The rear wall of a rotary mower's deck stops stones and keeps feet from the blade. Measure from the blade's axis and its cutting edge.

- The blade sweeps 550 mm at 3,000 rpm; its tips move at 86 m/s.
- Bolt heads turn 4 mm below the cutting edge. If the deck sinks, this wall must touch the ground before they do.
- The deck's roof has its underside 92 mm above the cutting edge, and is welded to this wall. It overhangs the wall round the back, but is only 564 mm wide.
- Flat side walls, 3 mm thick with inner faces 564 mm apart, continue from 24 mm ahead of the axis.
- The chassis walls are 297 mm from the centre on both sides, and the deck may shift 1.5 mm sideways.
- Wet, abrasive clippings; 300 a year.

Stones leave the blade at up to 86 m/s, so I want one unbroken wall without seams in their path. A strip of 3 mm mild steel, about 939 x 102 mm, is laser cut and rolled into a U.

The bend has 282 mm inside radius about the blade's axis. That leaves 7 mm outside the blade's circle and runs straight into the side walls' inner faces. Each end has a 24 mm straight, so the butt weld joins two flat pieces and not a curve to a flat.

The lower edge is 10 mm below the cutting edge, and so 6 mm below the bolt heads. Round the back, the upper edge meets the roof's underside. Along the straight ends the roof stops at the wall's inner face, so the two meet corner to corner, and the weld fills that open corner from outside. So a weld can run all round. Outside, the wall reaches 285 mm and keeps 12 from the chassis, far more than the deck's sideways play.

The model, in build123d:

```python
"""Deck skirt. About the blade's axis, x forward; the blade's cutting edge is at z = 155."""

from build123d import *

WALL = 3.04
DECK_Z = 250
DECK_R = 282
DECK_SKIRT_Z = 145
SKIRT_TAIL = 24

with BuildPart() as skirt:
    with BuildSketch(Plane.XY.offset(DECK_SKIRT_Z)):
        for r, mode in ((DECK_R + WALL, Mode.ADD), (DECK_R, Mode.SUBTRACT)):
            with Locations((DECK_R / 2, 0)):
                SlotCenterToCenter(DECK_R, 2 * r, mode=mode)
        with Locations((SKIRT_TAIL, 0)):
            Rectangle(2 * DECK_R, 3 * DECK_R, align=(Align.MAX, Align.CENTER), mode=Mode.INTERSECT)
    extrude(amount=DECK_Z - WALL - DECK_SKIRT_Z)

result = skirt.part
```
